Four of these grip the end of a round tube and push, pull and turn it in a laser cutter.

Radii are from the chuck's axis with the jaws shut; lengths run forward from the chuck's face.
- Each jaw sits on a slide that moves 36 mm outward. The slide's seat is 16 mm wide, from radius 17 to 52 mm, with M8 threads 11 mm deep at radii 25 and 43 mm.
- Tubes of 20 to 90 mm are gripped from outside. Larger ones, up to 220 mm, are gripped in their bore, from 75 mm up.
- Fully open, the jaws must pass through a 226 mm bore.
- They may reach 55 mm forward.
- Grip: 4.6 kN a jaw with air at 6 bar, and 6.1 kN at 8 bar, the most that the supply gives. The tube must not slip along its axis.
- Scale, grit and cutting dust are normal.
- 240 a year.

A single jaw has to do both grips, so the inner edge bites small tubes from outside and three outward steps take the bores. The steps are at radii 35, 55 and 75 mm, each 18 mm long. With 36 mm of stroke they cover bores of 74 to 144, 113 to 184 and 152 to 223 mm, which overlap. Fully open, the outer corners reach a radius of 112 mm and clear the 226 mm bore.

The whole profile, with teeth of 6 mm pitch and 1.2 mm depth, is laser cut from 25 mm 42CrMo4 plate. The teeth are induction hardened and the seat is ground. The inner edge shuts to radius 9 mm, where 25 mm wide jaws would collide, so the blade is thinned to 16 mm there.

Two M8 heads sink to 16 mm above the seat. On the first step the grip acts 45 mm forward and tips the jaw about its inner end, so the outer screw sees about 7.3 kN at 6 bar and 9.7 kN at 8 bar. The trade-off is thin metal: 1.8 mm remains between the inner screw's counterbore and the first step's tooth roots, and none at the very tip of the lead-in.

CAD program (build123d, mm):

```python
"""Rear jaw. x is the radius with the jaws shut; the seat is z = 0, and forward is -z."""

from functools import cache
from build123d import *

CLEAR = {3: 3.4, 4: 4.5, 5: 5.5, 6: 6.6, 8: 9, 10: 11, 12: 13.5, 16: 17.5}
HEAD = {3: 5.5, 4: 7, 5: 8.5, 6: 10, 8: 13, 10: 16, 12: 18, 16: 24}  # ISO 4762
JAW_MIN = 9
NECK_W = 16
JAW_SCREWS = (25, 43)
JAW_STEPS = [(35, 54), (55, 36), (75, 18)]  # outer radius and height of the three inside grips
JAW_W, JAW_BASE, JAW_BLADE, JAW_TOOTH, JAW_LEAD = 25, 16, 13.5, (6, 1.2), 3  # tooth: pitch and depth
EAST = (1, 0, 0)
BACK = (0, 1, 0)
UP = (0, 0, 1)
AXES = {"x": EAST, "y": BACK, "z": UP}
CUT = Mode.SUBTRACT


def at(x=0, y=0, z=0, up=UP, right=None):
    """A place whose z axis points along up, and whose x axis along right."""
    return Location(Plane((x, y, z), x_dir=right or (BACK if abs(up[0]) > 0.99 else EAST), z_dir=up))


def spot(axis, point, w):
    """The point at w along the axis; point holds the other two coordinates, in the order x, y, z."""
    u, v = point
    return {"x": (w, u, v), "y": (u, w, v), "z": (u, v, w)}[axis]


def both(half, middle=0):
    return (middle - half, middle + half)


def outline(corners):
    """A sketch through corners (u, v) or (u, v, radius)."""
    with BuildSketch() as sketch:
        Polygon(*[c[:2] for c in corners], align=None)
        for u, v, r in (c for c in corners if len(c) == 3 and c[2]):
            fillet(sketch.vertices().sort_by_distance((u, v, 0))[0], r)
    return sketch.sketch


def prism(axis, sketch, span, mode=Mode.ADD):
    """Extrudes a sketch along the axis; its u and v are the other two coordinates."""
    low, high = sorted(span)
    plane = {"x": Plane.YZ.offset(low), "y": Plane.XZ.offset(-low), "z": Plane.XY.offset(low)}[axis]
    extrude(plane * sketch, high - low, dir=AXES[axis], mode=mode)


def block(xs, ys, zs, mode=Mode.ADD):
    with Locations((min(xs), min(ys), min(zs))):
        Box(*(max(span) - min(span) for span in (xs, ys, zs)), align=Align.MIN, mode=mode)


def rounds(axis, points, d, span, mode=Mode.ADD):
    with Locations(*[at(*spot(axis, p, sum(span) / 2), up=AXES[axis]) for p in points]):
        Cylinder(d / 2, max(span) - min(span), mode=mode)


def holes(axis, points, d, span):
    rounds(axis, points, d, span, CUT)


def serrated(r, side, zs):
    """Teeth at a radius r, after a lead-in; side is the way that they point."""
    pitch, root = JAW_TOOTH[0], r - side * JAW_TOOTH[1]
    bite = [p for z in range(zs[0] + pitch // 2, zs[1] - pitch // 2, pitch) for p in ((r, z), (r, z + 1), (root, z + 3), (root, z + 4))]
    return [(r - side * JAW_LEAD, zs[0]), *bite, (r, zs[1] - pitch // 2), (r, zs[1])]


def jaw_outline():
    """The inner edge bites small tubes from outside, and the three steps large ones from inside."""
    heights = [high for _, high in JAW_STEPS] + [0]
    steps = [p for (r, high), low in zip(JAW_STEPS, heights[1:]) for p in serrated(r, 1, (-high, -low))]
    return serrated(JAW_MIN, -1, (-heights[0], 0)) + steps[::-1]


@cache
def make_rear_jaw():
    tip = -JAW_STEPS[0][1]
    with BuildPart() as part:
        prism("y", outline(jaw_outline()), both(JAW_W / 2))
        for side in (-1, 1):
            block((0, JAW_BLADE), (side * NECK_W / 2, side * JAW_W), (tip, 0), CUT)
        holes("z", [(x, 0) for x in JAW_SCREWS], CLEAR[8], (-JAW_BASE, 0))
        holes("z", [(x, 0) for x in JAW_SCREWS], HEAD[8] + 1, (tip, -JAW_BASE))
    return part.part


result = make_rear_jaw()
```
